Two of these, top and bottom, join the uprights of a cupboard door frame.

- The door is 484 mm high and 22 thick, and its uprights stand 188.5 apart.
- The uprights have mortises at mid-thickness for tenons 59 wide, 9 thick and 30 long, centred 39.5 from the door's end. That end is the datum.
- A loose decorated panel has a 6 mm tongue at mid-thickness. Its edge lies 70.5 from the datum, and the frame opening begins at 80.
- The worst load is a hand bearing down with 100 N on the handle of the open door, 226 mm from the hinge upright's inner edge. The two rails share it.
- The door must stay square through dry and damp seasons.
- Four per desk, 480 a year.

Sag is the danger: an open door hangs from one upright, and only the rails' joints keep it square. The load gives 100 x 226 / 2 = 11,300 Nmm at each rail's shoulder. A tenon 59 mm wide and 9 thick with round edges has a section modulus of about 4,740 mm³, so that is 11,300 / 4,740 = 2.4 MPa, well within teak.

The rail is teak, 80 wide and 22 thick, with the grain along it. The tenon is a little under half the thickness and has 6.5 mm shoulders on both faces, which also help to hold the joint square. Its edges are rounded to fill a routed mortise.

Along the inner edge runs a groove 6.2 wide and 10 deep; the panel's tongue goes in 9.5 mm. The tenon starts 11 mm from that edge, 1 mm below the groove's floor, so the groove can run straight through without touching it. The same piece turned round serves top and bottom.

CAD program (FreeCAD, mm):

```python
"""Door rail."""

import FreeCAD as App
import Part
from FreeCAD import Vector

WIDTH = 796
POST = 36
UPRIGHT = 20
SPAN = WIDTH - 2 * POST
GAP, LOCK_GAP = 1.5, 2  # round a door; where its free edge swings past the case's upright between the two doors
FIT = 0.2
TENON = 9
GROOVE = 10
PANEL_T = 6
SHOULDER = 10
INNER_SHOULDER = 11
FRAME_TENON = 30
DOOR_T, DOOR_FRAME = 22, 80
DOOR_W = (SPAN - UPRIGHT) / 2 - GAP - LOCK_GAP

length = DOOR_W - 2 * DOOR_FRAME
width = DOOR_FRAME
thick = DOOR_T

# A tenon at each end of a member; its round edges fill the ends of the mortise.
x = -length / 2 - FRAME_TENON
r = TENON / 2
y1, y2 = INNER_SHOULDER - width, -SHOULDER
z = -thick / 2
profile = Part.Wire([
    Part.LineSegment(Vector(x, y1 + r, z - r), Vector(x, y2 - r, z - r)).toShape(),
    Part.Arc(Vector(x, y2 - r, z - r), Vector(x, y2, z), Vector(x, y2 - r, z + r)).toShape(),
    Part.LineSegment(Vector(x, y2 - r, z + r), Vector(x, y1 + r, z + r)).toShape(),
    Part.Arc(Vector(x, y1 + r, z + r), Vector(x, y1, z), Vector(x, y1 + r, z - r)).toShape(),
])
tenons = Part.Face(profile).extrude(Vector(length + 2 * FRAME_TENON, 0, 0))

groove = Part.makeBox(
    length, GROOVE, PANEL_T + FIT,
    Vector(-length / 2, -width, -(thick + PANEL_T + FIT) / 2),
)

member = (
    Part.makeBox(length, width, thick, Vector(-length / 2, -width, -thick))
    .fuse(tenons)
    .cut(groove)
    .removeSplitter()
)

result = member
Part.show(result)
```
